- Last piece of a robot arm: carries tools and houses a small circuit board.
- Datum: centre of the tool face, z into the arm.
- Tool face to ISO 9409-1-50-4-M6: four M6 at 45° and a 6 H7 hole at 0° on a 50 mm circle, 31.5 H7 recess, 63 mm spigot.
- At z = 24.8 it meets a ring 75 mm across, with a nose 56.92 mm in diameter and 2 mm long. Four M3 screws at 45° on a 64 mm circle enter by 6 mm; two 4 mm dowels at ±100° on a 66 mm circle enter by 5 mm.
- Board: 51 mm across, on 3 mm spacers, two M2.5 screws at 90° and 270°, 20 mm from the axis.
- Connector: M8 × 0.5, radial at 0°, z = 18.8.
- Rubber blanking plug for an 8 mm hole on the axis, pressed in from the tool side; its head is 12 mm across and 1.2 mm thick.
- 5 kg tool load, 28 N·m peak torque; IP54.

Nearly every surface is round about one axis, so the flange is turned from 6061-T6 bar, then drilled and anodised. The recess and pin hole are held within 0.02 mm of each other, because together they place the tool.

The board lies in a 54 mm pocket open toward the arm. Its floor is 2.3 mm thick at the centre, where an 8 mm hole is left; the rubber plug must be in it to keep dirt and splashes off the board. The M6 drillings are 10.3 mm deep and stop 2.5 mm short of the pocket, so no dirt gets in through them; about 8 mm of thread remains.

A 57 mm counterbore, 2.3 mm deep, centres the ring. The dowels take the torque: 28 N·m / 33 mm / 2 = 424 N each, or 34 MPa in shear. At ±100° they fit one way only. The wall at the connector is 10.5 mm thick, enough for its thread. Countersunk mouths guide screws and pin.

The part in FreeCAD (millimetres):

```python
"""Tool flange. z runs into the arm, but the origin lies 34.8 mm behind the tool face, which is at z = -34.8:
add 34.8 to a z in this program to get the brief's z."""

import math
import FreeCAD as App
import Part
from FreeCAD import Vector

TOOL_LENGTH = 82.3
PORT_R, PORT_Z = 37.5, 47.5
COUPLING_R = 31.5
PILOT_R = 27
TOOL_FACE, TOOL_RING, TOOL_SPIGOT, TOOL_RECESS, TOOL_BOLT_R = TOOL_LENGTH - PORT_Z, 10, (63, 6.5), (31.5, 6.5), 25
TOOL_SOCKET_Z = -16
TOOL_WELL, TOOL_SINK = (30.5, 10.5), 7  # the step under the centring recess, and the countersunk mouths of the five holes
TOOL_DOWEL, TOOL_DOWEL_R, TOOL_DOWEL_ANGLES = (4, 10), 33, (100, -100)  # between ring and flange: they carry the torque, and fit one way only
TOOL_FLOOR = -22
TOOL_BOARD_SCREWS = [Vector(0, 20, TOOL_FLOOR), Vector(0, -20, TOOL_FLOOR)]
PITCH = {2.5: 0.45, 3: 0.5, 6: 1}
UP = Vector(0, 0, 1)
DOWN = Vector(0, 0, -1)


def polar(r, angle, z):
    return Vector(r * math.cos(math.radians(angle)), r * math.sin(math.radians(angle)), z)


def spaced(n):
    """Angles of n screws that straddle the x axis."""
    return [(k + 0.5) * 360 / n for k in range(n)]


def bolt_circle(r, n, z):
    return [polar(r, a, z) for a in spaced(n)]


def chamfered(corners):
    """A half section from corners (r, z), or (r, z, chamfer)."""
    out = []
    for before, corner, after in zip(corners[-1:] + corners, corners, corners[1:] + corners[:1]):
        here = Vector(corner[0], 0, corner[1])
        if corner[2:]:
            for other in (before, after):
                along = Vector(other[0], 0, other[1]) - here
                out.append(here + along * (corner[2] / along.Length))
        else:
            out.append(here)
    return out


def half_section(corners):
    points = chamfered(corners)
    return Part.Face(Part.makePolygon(points + points[:1]))


def holes(points, direction, d, depth):
    return [Part.makeCylinder(d / 2, depth, p, direction) for p in points]


def tapped(points, direction, size, length, depth=None, pitch=None):
    pitch = pitch or PITCH[size]
    core = holes(points, direction, round(size - pitch, 2), depth or length + 2 * pitch)
    thread = holes(points, direction, size, length)
    return [c.fuse(t) for c, t in zip(core, thread)]


def drill(part, patterns):
    """Cuts named hole patterns into the part."""
    for tools in patterns.values():
        for tool in tools:
            part = part.cut(tool)
    return part


TOOL_PILOT = PILOT_R + 1.5
TOOL_DOWELS = [polar(TOOL_DOWEL_R, a, -TOOL_RING) for a in TOOL_DOWEL_ANGLES]
TOOL_SCREWS = bolt_circle(TOOL_BOLT_R, 4, -TOOL_FACE)
TOOL_PIN = Vector(TOOL_BOLT_R, 0, -TOOL_FACE)
TOOL_FLANGE_SECTION = [(4, TOOL_WELL[1] - TOOL_FACE), (TOOL_WELL[0] / 2, TOOL_WELL[1] - TOOL_FACE), (TOOL_WELL[0] / 2, TOOL_RECESS[1] - TOOL_FACE),
                       (TOOL_RECESS[0] / 2, TOOL_RECESS[1] - TOOL_FACE), (TOOL_RECESS[0] / 2, -TOOL_FACE, 0.5),
                       (TOOL_SPIGOT[0] / 2, -TOOL_FACE, 1), (TOOL_SPIGOT[0] / 2, TOOL_SPIGOT[1] - TOOL_FACE), (PORT_R, TOOL_SPIGOT[1] - TOOL_FACE, 2.5),
                       (PORT_R, -TOOL_RING, 0.3), (TOOL_PILOT, -TOOL_RING, 0.4), (TOOL_PILOT, -TOOL_RING - 2.3), (PILOT_R, -TOOL_RING - 2.3),
                       (PILOT_R, TOOL_FLOOR), (4, TOOL_FLOOR)]
TOOL_FLANGE_HOLES = {"tool screws": tapped(TOOL_SCREWS, UP, 6, 8.6, depth=10.3),
                     "dowel": holes([TOOL_PIN], UP, 6, 6.5),
                     "flange screws": tapped(bolt_circle(COUPLING_R + 0.5, 4, -TOOL_RING), DOWN, 3, 7),
                     "ring dowels": holes(TOOL_DOWELS, DOWN, TOOL_DOWEL[0], TOOL_DOWEL[1] / 2 + 0.5),
                     "board screws": tapped(TOOL_BOARD_SCREWS, DOWN, 2.5, 6.2),
                     "connector": tapped([Vector(PORT_R, 0, TOOL_SOCKET_Z)], Vector(-1, 0, 0), 8, 12, pitch=0.5)}

flange = half_section(TOOL_FLANGE_SECTION).revolve(Vector(0, 0, 0), UP, 360)
flange = drill(flange, TOOL_FLANGE_HOLES)
for p in TOOL_SCREWS + [TOOL_PIN]:
    flange = flange.cut(Part.makeCone(TOOL_SINK / 2, 0, TOOL_SINK / 2, p, UP))

result = flange.removeSplitter()
Part.show(result)
```
